- Seals a suction blower's neck against the front wall of a waste tank.
- Neck: flat end, 48 mm outside and 30 mm bore, facing the wall on one axis, 8.5 mm away.
- Wall: flat polyethylene. A fitting of 34.8 mm stands 2.4 mm out of it on the same axis.
- Between them, 3 mm from the wall: the 2 mm sheet that carries the blower. The seal passes through its 56 mm hole, on the same axis.
- The vacuum, at most 6 kPa, may draw the wall away from the neck by up to 2.75 mm; the seal has to follow.
- The blower comes to its place along the axis, pushed by hand, and hangs on soft rubber buffers.
- Moist air. 1,500 a year.

The gap is what decides here: 8.5 mm at rest and up to 11.25 mm under vacuum. A hard rubber ring that still touched at 11.25 mm would need far too much force to close to 8.5, and would push the blower off line on its buffers.

So I use very soft closed-cell silicone foam, 12 mm thick. It is squeezed by 3.5 mm at rest and still by 0.75 mm when the wall has moved furthest. That last figure is thin and should be tested with an aged ring. Foam that stays squeezed takes a set, and this ring may lose only 0.75 of its 3.5 mm, or 21%. Common soft closed-cell rubber foams lose 25% or more, about 0.9 mm, and would leak at full vacuum. Hence the silicone, in a grade with a set of at most 10%: that costs 0.35 mm and leaves 0.4 mm. It needs a silicone adhesive.

The bore is 36 mm, which clears the fitting by 0.6 mm all round. Outside it measures 52 mm, 2 mm beyond the neck's edge and 2 mm clear of the sheet's hole all round. An offset does no harm up to 0.6 mm, where the bore meets the fitting. The neck bears on a band 6 mm wide. A plain ring is cut from sheet with a steel-rule die, and is bonded to the neck so that it goes in with the blower.

The model, in build123d:

```python
"""Blower gasket."""

import math
from build123d import *

ADD = Mode.ADD
CUT = Mode.SUBTRACT
Z = Vector(0, 0, 1)


def tan(degrees):
    return math.tan(math.radians(degrees))


def rod(start, way, d, length, draft=0):
    plane, tip = Plane(tuple(start), z_dir=way), d / 2 - length * tan(draft)
    return Solid.make_cone(d / 2, tip, length, plane) if draft else Solid.make_cylinder(d / 2, length, plane)


def peg(start, way, d, length, draft=0, mode=ADD):
    """A round boss from start along way; with draft it narrows on the way."""
    add(rod(start, way, d, length, draft), mode=mode)


def bore(start, way, d, length, draft=0):
    peg(start, way, d, length, draft, CUT)


GASKET_T = 12  # very soft closed-cell silicone foam, compression set at most 10%
d = 52
wall = 8
length = GASKET_T

with BuildPart() as part:
    peg((0, 0, 0), Z, d, length)
    bore((0, 0, 0), Z, d - 2 * wall, length)

result = part.part
```
